At the bottom of a crusher's feed slope lies a replaceable wear bar, 70 mm square, over which all the stone passes. I need the seat under it.

The seat runs between two side walls that are 1480 mm apart, and it lies parallel to the slope, at 45°. Take its edge toward the rotor as the datum; the bar's face is flush with that edge. A 20 mm wall meets the underside squarely, from 13.6 to 33.6 mm in. At 70 mm in, a back plate closes the far edge. All of these are welded structure.

Reckon with 100 kN pressing the bar squarely on the seat over 200 mm of its length, the worst blow in this machine. The bar is slid out sideways to be turned or changed, so nothing may stand in its way. Stone flies past on the rotor's side, and anything beyond the bar's face would be worn off. One per crusher, 100 crushers a year.

A plain strip, 1480 x 70 x 20 mm, does everything asked. It is exactly as wide as the bar, so the bar's whole underside is carried and no edge sticks out into the stone. Its top is flat from wall to wall, which lets the bar slide out.

The supports are close together. Between the back plate and the wall beneath, only 36.4 mm is unsupported. That stretch takes 36.4 / 70 of the 100 kN, or 52 kN, and bends with 52,000 x 36.4 / 8 = 237 N m. Over 200 mm of length, a 20 mm thickness makes that 18 MPa. The 13.6 mm overhang toward the rotor is loaded still less.

Strength would allow a thinner strip, but 70 x 20 is a common flat bar. It needs one saw cut at each end and no cutting along its length. S355 welds readily to the plates round it.

The model, in OpenSCAD:

```openscad
// Lip ledge. The origin is the middle of its underside: the edge toward the rotor is at y = 35, and the bar lies on z = 20.

$fn = 96;

WALL = 20;
WALL_IN = 740;
LIP_BAR = 70;

translate([-WALL_IN, -LIP_BAR / 2, 0])
    cube([2 * WALL_IN, LIP_BAR, WALL]);
```
